Second of three reductions in the gearbox of a small tracked rover. It slows the drive 3.5 times coming in and passes it on for another 3.5 times. Positions in mm along the shaft, from the gearbox's middle.

- Fixed steel shaft, 3 diameter, greased, between boss faces at 6.45 and 14.35.
- Driven by a 12-tooth pinion, module 0.5, 20°, profile shift +0.3, on a parallel axis 13.5 away. Its teeth are free from 5.9 to 9.55.
- Drives a 42-tooth wheel, module 0.5, shift -0.3, on an axis 13.5 to the other side, from 11.2 to 13.6.
- A sleeve on that axis limits the radius to 11.1 below 11.2.
- 740 rpm, both ways. At stall the driven wheel's teeth take 14.6 N.
- Made with a straight-opening tool; 4,000 a year.

Both ratios are 3.5, so the piece carries a 42-tooth wheel and a 12-tooth pinion. Moulding them together in acetal gives a joint that can't slip, and acetal runs on the greased shaft without a bush.

The pinion sets the strength. At stall it takes 14.6 N over 2.4 mm of face. With a form factor of about 0.28 that is 14.6 / (2.4 × 0.5 × 0.28) = 43 MPa, below acetal's yield of about 60 MPa.

Its profile shift is +0.3, which avoids undercut at 12 teeth. The wheel has -0.3, so both meshes keep 13.5 mm centres. The wheel's tip radius is 10.85 mm, and it passes the neighbouring sleeve with 0.25 mm to spare.

The wheel is 2.2 mm wide and starts at 6.6. The whole gear is 7.6 mm long, which leaves 0.15 mm of play at each boss. The bore is 3.15 mm, with 0.95 mm of material left under the pinion's teeth.

The model, in build123d:

```python
"""Compound gear. z runs along the shaft, away from the gearbox's middle; z = 0 is the wheel's inner face, 6.6 from that middle."""

from math import acos, cos, pi, radians, sin, tan
from build123d import *

SIDES = (1, -1)  # left, right
LEAD_IN = 0.3
MODULE, PRESSURE_ANGLE, BACKLASH = 0.5, 20, 0.1
PINION_TEETH = 12
WHEEL_TEETH = 42
SPUR_SHIFT = 0.3
GEAR_BORE = 3.15
COMPOUND_FACE = 2.2
COMPOUND_L = 7.6


def polar(radius, angle):
    return radius * cos(angle), radius * sin(angle)


def bore_through(d, length, lead_in=LEAD_IN):
    """Half the section of a bore up z, with a lead-in at both ends."""
    r = d / 2
    return [(0, 0), (r + lead_in, 0), (r, lead_in), (r, length - lead_in), (r + lead_in, length), (0, length)]


def half_tooth(teeth, shift, radius):
    """Half the angle that an involute tooth fills at this radius."""
    alpha = radians(PRESSURE_ANGLE)
    pitch_r = MODULE * teeth / 2
    here = acos(min(pitch_r * cos(alpha) / radius, 1))
    thickness = MODULE * (pi / 2 + 2 * shift * tan(alpha)) - BACKLASH / 2
    return thickness / (2 * pitch_r) + tan(alpha) - alpha - tan(here) + here


def spur_outline(teeth, shift, gap_on_x=False, tip=None, root=None):
    pitch_r = MODULE * teeth / 2
    tip = tip or pitch_r + MODULE * (1 + shift)
    root = root or pitch_r - MODULE * (1.25 - shift)
    base = pitch_r * cos(radians(PRESSURE_ANGLE))
    flank = lambda r, hand: polar(r, hand * half_tooth(teeth, shift, r))
    with BuildSketch(mode=Mode.PRIVATE) as tooth:
        with BuildLine():
            Polyline(*(flank(r, hand) for r, hand in ((base, 1), (root - 0.1, 1), (root - 0.1, -1), (base, -1))))
            for hand in SIDES:
                ThreePointArc(flank(base, hand), flank((base + tip) / 2, hand), flank(tip, hand))
            Line(flank(tip, -1), flank(tip, 1))
        make_face()
    with BuildSketch(mode=Mode.PRIVATE) as outline:
        Circle(root)
        with PolarLocations(0, teeth, start_angle=180 / teeth if gap_on_x else 0):
            add(tooth.sketch)
    return outline.sketch


with BuildPart() as gear:
    extrude(spur_outline(WHEEL_TEETH, -SPUR_SHIFT, gap_on_x=True), COMPOUND_FACE)
    extrude(spur_outline(PINION_TEETH, SPUR_SHIFT), COMPOUND_L)
    with BuildSketch(Plane.XZ):
        Polygon(*bore_through(GEAR_BORE, COMPOUND_L), align=None)
    revolve(axis=Axis.Z, mode=Mode.SUBTRACT)

result = gear.part
```
